- Lets an inductive home switch see the top of a router's vertical travel.
- Rides on the back of an aluminium nut block, 70 wide × 32 high, which has two M4 threads, 10 deep, at x ±28, 16 above its lower edge.
- The switch is M12 with a 4 mm range for steel. Its face is 4 mm behind the block's back and its axis is at x 0.
- At the top of travel the switch axis is 30 above the block's lower edge. The block can overrun upward by 25 mm at most, and the switch must stay on.
- Fixed guide supports stand at x ±40.
- Oil mist and some spray; 120 a year.

Aluminium cuts an inductive switch's range to less than half, so the bare block, 4 mm away, would not be seen. A flat piece of 2 mm S235 gives the switch steel to sense and brings the gap down to 2 mm, half its range.

The plate is 66 × 32 mm. The height matches the block: after 25 mm of overrun its lower edge is still 5 mm below the switch axis, so the signal holds. The width leaves 2 mm of block showing at each side and 7 mm to the guide supports, and takes in both screws.

Two 4.5 mm holes suit M4 button screws, whose low heads lie well to either side of the switch. It is laser cut, tumbled and zinc plated; no bend is needed.

The model, in FreeCAD:

```python
"""Z flag."""

import FreeCAD as App
import Part
from FreeCAD import Vector

Y = Vector(0, 1, 0)
BOTH = (-1, 1)
CLEAR = {3: 3.4, 4: 4.5, 5: 5.5, 6: 6.6, 8: 9, 10: 11, 12: 13.5}
DOG_T = 2
NUT_BLOCK_H = 32
NUT_BLOCK_HALF = 35
NUT_BLOCK_BACK = -71
FLAG_HOLES = [Vector(s * 28, NUT_BLOCK_BACK, NUT_BLOCK_H / 2) for s in BOTH]  # the Z switch sees a steel flag on the block


def block(x, y, z):
    return Part.makeBox(x[1] - x[0], y[1] - y[0], z[1] - z[0], Vector(x[0], y[0], z[0]))


def about(size, centre=0):
    return (centre - size / 2, centre + size / 2)


def pegs(points, way, d, length):
    return [Part.makeCylinder(d / 2, length, p, way) for p in points]


part = block(about(2 * NUT_BLOCK_HALF - 4), (NUT_BLOCK_BACK - DOG_T, NUT_BLOCK_BACK), (0, NUT_BLOCK_H))
part = part.cut(pegs(FLAG_HOLES, -Y, CLEAR[4], DOG_T))

result = part
Part.show(result)
```
